- The body-side half of a folding drone arm; four per aircraft, 2,000 a year.
- Datum: mounting face on the arm's axis, x outward, z along the hinge.
- Body: flat face with a 31 mm bore, four M4 on a 31 square, a 3 mm dowel at y −16.5, z 8. The hull leaves 21 mm above the axis.
- Arm: its tongue, 19 high over the bush flanges, turns at x 80 on two 6 × 10 stub pins. Its flat collar, 33 across, butts at x 94. It folds 77° toward +y and must not fold the other way.
- Hand-turned lock sleeve: M35 × 1.5 from x 58 to 67, 33.4 bore beyond x 85, and 35.2 bore over a 32 × 1.8 O-ring at x 54.
- A flat plug, 15.6 × 8.2 mm, passes through. It needs a 19 mm bore, and 9 mm along z between the hinge pins.
- Peak thrust: 60 N along z at x 530.
- Dust, spray and daily folding.

Almost everything here is round about one axis: pilot, neck, thread, ring groove and bore. So I turn it from 6061-T6, then mill the flange, slot and nose. Anodising protects it from spray.

The square flange is 39 mm wide and 4.5 thick, which stays under the hull's edge. The neck is 31 mm outside and 28.5 inside. Peak thrust gives 60 × 0.522 = 31 N m at its thin end, about 38 MPa, so the thin wall is enough. The bore narrows to 19 mm under the fork, just what the plug needs.

A 19.2 mm slot makes the fork and leaves 0.2 mm for the tongue. Each leaf holds its own stub pin in a 5.98 mm press hole, so the middle stays open for the leads. On the folding side the nose is rounded at 13.7 mm about the hinge, to let the collar swing past. The collar's face lies 14 mm from the hinge, so a 14 mm nose has no gap and rubs at every fold; 13.7 mm leaves 0.3 mm. On the other side the nose stays square and stops the open arm.

The part in CadQuery (millimetres):

```python
"""Fold root. A threaded fork on a square flange. Its nose is square on the side that stops the open arm, and round on the side to which the arm folds."""

import cadquery as cq

SIDES = (1, -1)
CLEAR = {3: 3.4, 4: 4.5}  # clearance holes by thread


def both_y(points):
    return [(x, s * y, *rest) for x, y, *rest in points for s in SIDES]


WIRE_WAY = 19  # passes an XT60 plug
ROOT_FLANGE, ROOT_FLANGE_T, ROOT_BOLTS = 39, 4.5, both_y([(15.5, 15.5), (-15.5, 15.5)])
ROOT_NECK = 31
ROOT_BORE = 28.5
ROOT_FLOOR = 64
ROOT_PILOT = 2.5
ROOT_DOWEL = (-16.5, 8)
DOWEL_D = 3
SLEEVE_FROM = 51
FORK_D, FORK_FLOOR, HINGE_AT, BUTT_AT = 33, 68, 80, 94
FORK_GAP = 19.2
NOSE_PLAY = 0.3  # between the round side of the nose and the collar that swings past it
HINGE_SEAT = 5.98
LOCK_RING, LOCK_RING_AT, LOCK_GROOVE = (32, 1.8), 54, 2.4  # bore and cord, squeezed a sixth: it keeps grit from the thread, and the sleeve from shaking loose
LOCK_THREAD = 35
LOCK_TO = 67


def along_x(profile):
    return cq.Workplane("XY").polyline([(x, r) for r, x in profile]).close().revolve(360, (0, 0, 0), (1, 0, 0))


ROOT_BLANK, PILOT_R, LAND_R = 53, ROOT_NECK / 2 - 0.02, LOCK_THREAD / 2
ROOT_PROFILE = [(ROOT_BORE / 2, -ROOT_PILOT), (PILOT_R - 0.5, -ROOT_PILOT), (PILOT_R, 0.5 - ROOT_PILOT), (PILOT_R, 0), (ROOT_BLANK / 2, 0), (ROOT_BLANK / 2, ROOT_FLANGE_T), (ROOT_NECK / 2 + 1.2, ROOT_FLANGE_T),
                (ROOT_NECK / 2, ROOT_FLANGE_T + 3), (ROOT_NECK / 2, SLEEVE_FROM - 5), (LAND_R, SLEEVE_FROM - 0.5), (LAND_R, LOCK_TO), (FORK_D / 2, FORK_FLOOR), (FORK_D / 2, BUTT_AT - 0.5), (FORK_D / 2 - 0.5, BUTT_AT),
                (WIRE_WAY / 2, BUTT_AT), (WIRE_WAY / 2, ROOT_FLOOR), (ROOT_BORE / 2, ROOT_FLOOR)]

body, nose = along_x(ROOT_PROFILE), BUTT_AT - HINGE_AT - NOSE_PLAY
groove = along_x([(r, LOCK_RING_AT + s * LOCK_GROOVE / 2) for r, s in ((LOCK_RING[0] / 2 + 0.1, -1), (FORK_D, -1), (FORK_D, 1), (LOCK_RING[0] / 2 + 0.1, 1))])
flange = cq.Workplane("XY").box(2 * BUTT_AT, ROOT_FLANGE, ROOT_FLANGE).edges("|X").fillet(4)
gap = cq.Workplane("XY", origin=(FORK_FLOOR, 0, 0)).box(2 * FORK_D, 2 * FORK_D, FORK_GAP, centered=(False, True, True))
rounding = (
    cq.Workplane("XY", origin=(HINGE_AT, 0, 0))
    .rect(FORK_D, FORK_D, centered=False)
    .extrude(FORK_D, both=True)
    .cut(cq.Workplane("XY", origin=(HINGE_AT, 0, 0)).circle(nose).extrude(FORK_D, both=True))
)

root = body.intersect(flange).cut(gap).cut(rounding)
for s in SIDES:
    seat = cq.Workplane(cq.Plane((0, 0, s * FORK_D / 2), (1, 0, 0), (0, 0, s)))
    root = root.copyWorkplane(seat).pushPoints([(HINGE_AT, 0)]).cskHole(HINGE_SEAT, HINGE_SEAT + 1.6, 90, depth=FORK_D / 2)

dowel = cq.Workplane("YZ").pushPoints([ROOT_DOWEL]).circle((DOWEL_D + 0.05) / 2).extrude(ROOT_FLANGE_T)
bolts = cq.Workplane("YZ").pushPoints(ROOT_BOLTS).circle(CLEAR[4] / 2).extrude(ROOT_FLANGE_T)

result = root.cut(groove).cut(dowel).cut(bolts)
```
